The shaft of a 400 W servo motor carries its rotor and drives the customer's coupling with up to 4.5 N m, at up to 6,000 rpm. Distances run rearward from the mounting face. The output end is 14 h6, from -30 mm, with a 5 x 5 x 20 key centred at -16.5 and an M5 end thread; the motor's pilot ends at -3. Bearings sit at 0.5 to 10.5 (17 mm bore) and 73 to 81 (12 mm bore). Rotor packs with an 18 mm bore and a 2.95 mm wide tab, which ends 7.85 mm from the axis, fill 17.8 to 62.6, between 1.5 mm balance rings, all fitted from the rear. An encoder hub with a 1:10 taper, 9 mm across at 81, is drawn on by an M3 screw. Side load is 245 N at the key's middle, with 88 N thrust. 50,000 a year.

Everything steps down from a 21 mm collar between 10.5 and 16.3 mm. The front bearing stops against one side of it and the first balance ring against the other. Behind it come the 18.03 mm rotor seat, a 15 mm neck and the 12 mm journal, so each piece passes freely until it reaches its own fit.

C45 is ample: the side load gives 245 x 13.2 N mm at the 14 mm shoulder, or 12 MPa; the 4.5 N m adds 8 MPa of shear, which makes 19 MPa combined, and a 0.8 mm fillet eases the step. A cold-formed blank saves chips; it is turned, the keyways are milled, and output end, journals, rotor seat and taper are ground between the same centres, so that they run true together. Small undercuts at both bearing shoulders let the wheel run out. The rotor seat has one too, 0.5 mm wide and 0.2 deep, from 16.3 to 16.8: without it the wheel leaves a radius of some 0.3 mm against the collar, and the first balance ring, whose bore is sharp-edged, stops that much short. It is narrower than the other two, so that the 1.5 mm ring keeps 1 mm of grip.

The output shoulder lies at -3.3 mm, 0.3 proud of the pilot, so a coupling drawn up by the M5 thread can't rub on the motor. The rotor's keyway runs out over the neck, which lets the tab in from behind.

The model, in build123d:

```python
"""Shaft. Origin: on the axis, in the plane of the mounting face."""

import math
from build123d import *

PILOT_H = 3
LEAD_IN = 0.3
FRONT_BEARING, FRONT_BEARING_Z = (17, 35, 10, 22.8, 10), 0.5
REAR_BEARING = (12, 28, 8, 17.1, 8)
REAR_BEARING_Z = 73
SHOULDER_Z = REAR_BEARING_Z + REAR_BEARING[2]
SHEET = 0.35
SHEETS = 118
ROTOR_SHEETS = 128
MIDDLE_Z = 40.2
STACK_L, ROTOR_L = SHEET * SHEETS, SHEET * ROTOR_SHEETS  # the magnets overhang the stator at both ends
STACK_Z, STACK_END_Z, ROTOR_Z, ROTOR_END_Z = (MIDDLE_Z + side * length / 2 for length in (STACK_L, ROTOR_L) for side in (-1, 1))
SHAFT_D, SHAFT_OUT, SHAFT_CHAMFER, SHAFT_FILLET, CENTRE_D = 13.995, 30, 0.5, 0.8, 9
STEP_Z = -PILOT_H - 0.3  # the shoulder stands proud, so that a hub drawn onto it clears the pilot
TIP_THREAD, TIP_DRILLED, STUB_CENTRE = 12.5, 15, 4
KEY_SEAT_W = 4.96
KEY_L = 20
KEY_DEPTH = 3
KEY_Z = -16.5
JOURNAL_FIT, UNDERCUT = 0.005, (1.1, 0.2)  # k5 journals, each with a relief for the grinding wheel
SEAT_UNDERCUT = (0.5, 0.2)  # the rotor seat's relief, narrow so that the first balance ring keeps its grip
COLLAR_D, CORE_SEAT, NECK_D = 21, 18.03, 15
STUB_D, STUB_TAPER, STUB_Z, STUB_THREAD, STUB_DRILLED = 9, 1 / 10, 85.5, 7.5, 9.5  # a taper, ground with the journals, centres the encoder's hub
CORE_KEYWAY_W = 3
CORE_KEYWAY_Y = 7.7
CORE_KEYWAY_Z = ROTOR_Z + 0.2
BALANCE_T = 1.5
PITCH = {2: 0.4, 2.5: 0.45, 3: 0.5, 5: 0.8}  # ISO metric coarse
POINT = 140


def tan(angle):
    return math.tan(math.radians(angle))


def deck(y, x=0, z=0):
    """A plane parallel to the shaft's axis, at height y, with its normal along +y."""
    return Plane((x, y, z), x_dir=(1, 0, 0), z_dir=(0, 1, 0))


def half_section(*points):
    """A half section through (radius, z) points, to be revolved about z."""
    with BuildSketch(Plane.XZ) as sketch:
        Polygon(*points, align=None)
    return sketch.sketch


def near(items, *points):
    """Of these vertices or edges, the one nearest to each point."""
    return [items.sort_by_distance((*point, 0)[:3])[0] for point in points]


def bore(points, z, way, d, depth, sink=0, pointed=False, point=POINT):
    """Holes from the face at z, rearward (way 1) or forward (-1), with a 90 degree countersink of that diameter."""
    mouth = [(sink / 2, 0), (d / 2, (sink - d) / 2)] if sink else [(d / 2, 0)]
    shape = [(0, 0), *mouth, (d / 2, depth), (0, depth + pointed * d / 2 / tan(point / 2))]
    with BuildPart() as tool:
        revolve(half_section(*[(r, way * h) for r, h in shape]), Axis.Z)
    with Locations(*[(x, y, z) for x, y in points]):
        add(tool.part, mode=Mode.SUBTRACT)


# diameter, start and width of each
SHAFT_UNDERCUTS = [(FRONT_BEARING[0] - 2 * UNDERCUT[1], FRONT_BEARING_Z + FRONT_BEARING[2] - UNDERCUT[0], UNDERCUT[0]),
                   (CORE_SEAT - 2 * SEAT_UNDERCUT[1], ROTOR_Z - BALANCE_T, SEAT_UNDERCUT[0]),
                   (REAR_BEARING[0] - 2 * UNDERCUT[1], REAR_BEARING_Z, UNDERCUT[0])]


def stub_radius(z):
    return (STUB_D - (z - SHOULDER_Z) * STUB_TAPER) / 2


def shaft_profile():
    """The shaft's outside as (radius, z), from the tip; the fillet behind the output end is added to it."""
    out, front, rear = SHAFT_D / 2, (FRONT_BEARING[0] + JOURNAL_FIT) / 2, (REAR_BEARING[0] + JOURNAL_FIT) / 2
    collar, seat, neck = COLLAR_D / 2, CORE_SEAT / 2, NECK_D / 2
    collar_z, seat_z, seat_end, journal_end = FRONT_BEARING_Z + FRONT_BEARING[2], ROTOR_Z - BALANCE_T, ROTOR_END_Z + BALANCE_T + 0.2, SHOULDER_Z - 0.2
    return [(out - SHAFT_CHAMFER, -SHAFT_OUT), (out, SHAFT_CHAMFER - SHAFT_OUT), (out, STEP_Z), (front - LEAD_IN, STEP_Z), (front, STEP_Z + LEAD_IN),
            (front, collar_z), (collar - LEAD_IN, collar_z), (collar, collar_z + LEAD_IN), (collar, seat_z - LEAD_IN), (collar - LEAD_IN, seat_z), (seat, seat_z),
            (seat, seat_end), (neck, seat_end + 3), (neck, REAR_BEARING_Z - LEAD_IN), (neck - LEAD_IN, REAR_BEARING_Z), (rear, REAR_BEARING_Z),
            (rear, journal_end - LEAD_IN), (rear - LEAD_IN, journal_end), (stub_radius(journal_end), journal_end),
            (stub_radius(STUB_Z - LEAD_IN), STUB_Z - LEAD_IN), (stub_radius(STUB_Z) - LEAD_IN, STUB_Z)]


with BuildPart() as part:
    with BuildSketch(Plane.XZ) as section:
        Polygon((0, -SHAFT_OUT), *shaft_profile(), (0, STUB_Z), align=None)
        fillet(near(section.vertices(), (SHAFT_D / 2, STEP_Z)), SHAFT_FILLET)
    revolve(axis=Axis.Z)
    for d, z, width in SHAFT_UNDERCUTS:
        revolve(half_section((d / 2, z), (d / 2 + 1, z), (d / 2 + 1, z + width), (d / 2, z + width)), Axis.Z, mode=Mode.SUBTRACT)
    # 60 degree centres lead into both threads: M5 for the coupling, M3 for the encoder's hub
    for z, way, centre, d, thread, drilled in ((-SHAFT_OUT, 1, CENTRE_D, 5, TIP_THREAD, TIP_DRILLED), (STUB_Z, -1, STUB_CENTRE, 3, STUB_THREAD, STUB_DRILLED)):
        revolve(half_section((0, z), (centre / 2, z), (0, z + way * centre / 2 / tan(30))), Axis.Z, mode=Mode.SUBTRACT)
        bore([(0, 0)], z, way, d, thread)
        bore([(0, 0)], z, way, d - PITCH[d], drilled, pointed=True)
    with BuildSketch(deck(7 - KEY_DEPTH, 0, KEY_Z)):
        SlotOverall(KEY_L, KEY_SEAT_W, rotation=90)
    extrude(amount=KEY_DEPTH, mode=Mode.SUBTRACT)
    # the rotor packs' keyway runs out over the neck
    with BuildSketch(deck(CORE_KEYWAY_Y, 0, (CORE_KEYWAY_Z + REAR_BEARING_Z) / 2)):
        SlotCenterToCenter(REAR_BEARING_Z - CORE_KEYWAY_Z, CORE_KEYWAY_W, rotation=90)
    extrude(amount=KEY_DEPTH, mode=Mode.SUBTRACT)

result = part.part
```
